- Links a pipette's volume wheel to the screw drive, digit counter and lock. 50,000 a year, 5 to 40 °C.
- Heights from the face where the drive hub's plug begins. Plug: 10 mm, flats 9 mm apart, 4.5 mm high, snap bead 0.25 mm at 3.5 mm.
- Counter pinion: PA6, 10 teeth, module 0.3, shifted +0.3, height 0 to 2 mm, 9 mm off the axis, already fitted. One wheel turn must give it five.
- Lock: nine teeth, 7.2° apart, radius 8.1 to 7.2 mm, 0.62 to 0.28 mm thick. They drop from above to 5.8 mm and lift to 8.3 mm.
- Wheel: seat at 27.8 mm, bore 12.4 mm, four keyways 2.1 mm wide, inner bead 0.35 mm with its flat top at 31.6 mm.
- Inside: a button stem, 9.2 mm at its end and 9.6 mm at its top, slides down to 14.3 mm.
- Surrounding bridge: 9.1 mm radius.
- Worst torque: 0.3 N·m.

Five pinion turns to one ask for 50 teeth, so each tooth is one digit. The sleeve is injection moulded in acetal, because like plastics wear each other and the pinion is PA6. The gear is shifted inward by as much as the pinion is shifted outward, which keeps the 9 mm distance. Its teeth are 0.05 mm thin for backlash, and their lower ends are bevelled to find the fitted pinion.

The lock gets its own 50-tooth spline above the gear. At 0.3 N·m the jaw pushes with 300/7.55 = 40 N, and flanks of only 7° turn little of that into a force that would drive it out. The teeth end in sharp roofs, so the jaw always finds a gap. They stop 0.3 mm below the lifted jaw.

Four keys, 2 mm wide, take the wheel's torque: 300/(4 × 6.4) = 12 N each. A groove with a square upper face holds the wheel's bead. The bore narrows from 10 mm at the top to 9.2 mm and clears the stem throughout its stroke.

The part in FreeCAD (millimetres):

```python
"""Drive sleeve. The face where the hub's plug begins, the brief's zero, lies at Z = GEAR_Z = 82.7 here."""

import math
import FreeCAD as App
import Part
from FreeCAD import Vector

PRESS = 0.04
RING = 0.25
PLATE = 2
BRIDGE_Z = 78.5
GLAND_H = 2.1
BACKLASH = 0.16  # a tooth is thinner by so many modules
DRIVE_GEAR = (0.3, 50, -0.3, BACKLASH)
GEAR_Z = BRIDGE_Z + PLATE + GLAND_H + 0.1
GEAR_H = 5.6
WHEEL_BAND = 110.5
WHEEL_TOP = 115.5
SEAT_R = 6.2
JOURNAL_R = 5
HUB_FLATS = 9
BEAD, BEAD_Z, KEYS = 0.35, WHEEL_TOP - 1.2, 4  # the wheel snaps on the sleeve
HUB_TOP = GEAR_Z + 4.5
STEM_R = 4.8
SPLINE = [(7, 0.58), (7.9, 0.36)]
SPLINE_Z = GEAR_Z + GEAR_H
SPLINE_H = 2.4


def spin(points):
    """Revolves a profile of (radius, height) about Z."""
    profile = Part.makePolygon([Vector(0, r, z) for r, z in points + points[:1]])
    return Part.Face(profile).revolve(Vector(0, 0, 0), Vector(0, 0, 1), 360)


def polar(shape, count):
    """Copies of a shape, evenly spaced about Z."""
    return [shape.rotated(Vector(0, 0, 0), Vector(0, 0, 1), i * 360 / count) for i in range(count)]


def curve(points):
    """A smooth edge through points."""
    spline = Part.BSplineCurve()
    spline.interpolate(points)
    return spline.toShape()


def gear(module, teeth, shift, backlash, height):
    """Involute teeth of 20 degrees with backlash; a tooth lies on +X."""
    pitch, angle = module * teeth / 2, math.radians(20)
    base, root, tip = pitch * math.cos(angle), pitch + module * (shift - 1.15), pitch + module * (shift + 0.88)
    flank = []
    for r in (root, (root + tip) / 2, (root + 3 * tip) / 4, tip):
        roll = math.acos(min(base / r, 1))
        half = (math.pi / 2 + 2 * shift * math.tan(angle) - backlash) / teeth + math.tan(angle) - angle - math.tan(roll) + roll
        flank.append((r * math.cos(half), r * math.sin(half)))
    right = [Vector(x, -y, 0) for x, y in flank]
    left = [Vector(x, y, 0) for x, y in reversed(flank)]
    heel = Vector(root / 2, 0, 0)
    outline = Part.Wire([
        curve(right),
        Part.makeLine(right[-1], left[0]),
        curve(left),
        Part.makeLine(left[-1], heel),
        Part.makeLine(heel, right[0]),
    ])
    tooth = Part.Face(outline).extrude(Vector(0, 0, height))
    return Part.makeCylinder(root + 0.02, height).multiFuse(polar(tooth, teeth)).removeSplitter()


def hub_plug(radius):
    """The hub's upper end, or its socket in the sleeve: two flats drive, a bead holds."""
    z = HUB_TOP - 1  # the bead is shallow enough to be stripped off its core
    plug = spin([(0, GEAR_Z), (radius, GEAR_Z), (radius, z - 0.6), (radius + RING, z - 0.2), (radius + RING, z + 0.2),
                 (radius, z + 0.6), (radius, HUB_TOP), (0, HUB_TOP)])
    return plug.common(Part.makeBox(20, HUB_FLATS, 20, Vector(-10, -HUB_FLATS / 2, GEAR_Z - 10)))


def lock_tooth(sizes, height):
    """A tooth of the lock on +X, which ends in a sharp roof, so that it always finds a gap."""
    sections = []
    for r, t in sizes:
        points = [(-t / 2, 0), (t / 2, 0), (t / 2 - 0.02, height - 1.2 * t), (0, height), (0.02 - t / 2, height - 1.2 * t)]
        sections.append(Part.makePolygon([Vector(r, y, z) for y, z in points + points[:1]]))
    return Part.makeLoft(sections, True, True)


core_r, core_h = SPLINE[0][0] + 0.1, SPLINE_H + 0.2
spline = Part.makeCone(core_r, core_r - core_h * math.tan(math.radians(1)), core_h)
spline = spline.multiFuse(polar(lock_tooth(SPLINE, SPLINE_H), DRIVE_GEAR[1])).removeSplitter()
spline.translate(Vector(0, 0, SPLINE_Z))

wheel = gear(*DRIVE_GEAR, GEAR_H).translated(Vector(0, 0, GEAR_Z))
wheel = wheel.cut(spin([(7.2, GEAR_Z), (8, GEAR_Z), (8, GEAR_Z + 0.6)]))  # leads the gear into the pinion

sleeve = spin([(0, GEAR_Z), (SEAT_R + 0.6, GEAR_Z), (SEAT_R + 0.2, WHEEL_BAND), (SEAT_R, WHEEL_BAND), (SEAT_R, BEAD_Z - 1.2), (SEAT_R - BEAD, BEAD_Z - 0.4),
               (SEAT_R - BEAD, BEAD_Z), (SEAT_R, BEAD_Z), (SEAT_R, BEAD_Z + 0.4), (SEAT_R - 0.3, WHEEL_TOP), (0, WHEEL_TOP)])
key = Part.makeBox(0.7, 2, 2.5, Vector(SEAT_R - 0.35, -1, WHEEL_BAND))  # keys for the wheel
sleeve = sleeve.multiFuse(polar(key, KEYS) + [wheel, spline]).removeSplitter()
sleeve = sleeve.cut(hub_plug(JOURNAL_R - PRESS))
stem_h = WHEEL_TOP - HUB_TOP
stem_r = STEM_R + 0.2
sleeve = sleeve.cut(Part.makeCone(stem_r - stem_h * math.tan(math.radians(0.8)), stem_r, stem_h, Vector(0, 0, HUB_TOP)))

result = sleeve.removeSplitter()
Part.show(result)
```
